- Takes a screw's clamping force through a plastic rest, so that the plastic doesn't creep and let the screw go loose.
- Datum: the rest's underside, which lies on an aluminium face. A 9 mm hole runs up from it to a washer seat at 10.5 mm, held to ±0.03 mm.
- An M6 screw passes through. Its 11 mm washer covers the hole and lands on the seat. The M6 thread below has a countersink 6.6 mm wide.
- The screw is tightened to 5 N m.
- The rest must sit within 0.1 mm of its screws, and the washer may squeeze the plastic by 0.15 mm at most.
- It must stay in the rest when the rest is taken off.
- Dry indoor air. 800 a year.

Length is what matters. Too long, and the washer never touches the plastic; too short, and the plastic carries the screw. I make it 10.44 mm, 0.06 mm under the seat. With ±0.03 mm on each piece the squeeze runs from 0 to 0.12 mm, inside the limit.

The outside is 9.08 mm, a 0.08 mm press in the hole, so the sleeve stays with the rest. A taper of 0.15 × 0.5 mm at the leading end starts it without shaving the plastic. The 6.2 mm bore lets the screw sit at most 0.1 mm off centre.

At 5 N m the screw pulls about 5 / (0.2 × 0.006) = 4,200 N. On the smaller end face, 30 mm², that is about 140 MPa, which free-cutting steel carries. It is turned and drilled from bar, faced to length and zinc plated.

CAD program (OpenSCAD, mm):

```openscad
// Block sleeve.

$fn = 96;

block_seat_z = 10.5;
block_hole_d = 9;
sleeve_bore = 6.2;
sleeve_press = 0.08;
block_squeeze = 0.06;
sleeve_d = block_hole_d + sleeve_press;
sleeve_l = block_seat_z - block_squeeze;
sleeve_lead = [0.15, 0.5];  // across and along

// The sleeve's outside as [radius, z], from the end that is pressed in first.
function sleeve_outline() =
    let (r = sleeve_d / 2, across = sleeve_lead[0], along = sleeve_lead[1])
    [[r - across, sleeve_l], [r, sleeve_l - along], [r, 0]];

module sleeve() {
    rotate_extrude()
        polygon(concat(
            sleeve_outline(),
            [[sleeve_bore / 2, 0], [sleeve_bore / 2, sleeve_l]]
        ));
}

sleeve();
```
